- The tyre of a small roller under a toy robot's boot. It must grip smooth floors when the roller is locked, and roll quietly when it is free.
- The roller is an acetal drum, 9.7 mm across at one end and 9.5 at the other, 12.2 mm long. A ratchet wheel closes the wide end; the other end is open for fitting.
- Distances from the roller's axis: the boot's underside is 6.5 mm below it, and the floor must be at least 1 mm lower still. A pawl behind the roller leaves room to a radius of 8.4 mm.
- The toy weighs up to 1.1 kg. With all of it on one boot, each roller carries 5.4 N, and pushes with up to 2.6 N along the floor.
- Indoor floors; no oil.
- 240,000 a year; it must be quick to fit.

Grip decides the material: natural rubber holds on wood, tile and laminate where bare acetal would slide.

The tread is a plain ring, pressed in a shut mould that parts at its middle. It has no key or groove. Its 9 mm bore is stretched over a drum of about 9.6 mm, nearly 7%, and this squeeze holds it without adhesive. The walls are 3.5 mm thick.

Outside it measures 16 mm before fitting and grows by about 0.3 mm when stretched. A radius near 8.2 mm stays inside the 8.4 mm limit and lifts the boot's underside some 1.6 mm off the floor.

The width of 10.9 mm leaves 1.3 mm of the drum free, so the rubber can bulge sideways without rubbing on the boot. Both outer edges are rounded by 0.8 mm, so that they do not catch when the boot slides slightly askew.

CAD program (OpenSCAD, mm):

```openscad
// Tread.

$fn = 96;

ROLLER_D = 16;
ROLLER_W = 16;
RATCHET_W = 3.5;
DRUM_D = 9.6;
TREAD_BORE = DRUM_D - 0.6;
TREAD_W = ROLLER_W - RATCHET_W - 1.6;
FILLET = 0.8;
eps = 0.01;

// Cylinder standing on z = 0, with both rims rounded.
module rounded_cylinder(r, h, fillet) {
    rotate_extrude()
        hull() {
            square([r - 2 * fillet, h]);
            for (y = [fillet, h - fillet])
                translate([r - fillet, y])
                    circle(fillet);
        }
}

module tread() {
    difference() {
        rounded_cylinder(ROLLER_D / 2, TREAD_W, FILLET);
        translate([0, 0, -eps])
            cylinder(d = TREAD_BORE, h = ROLLER_W);
    }
}

tread();
```
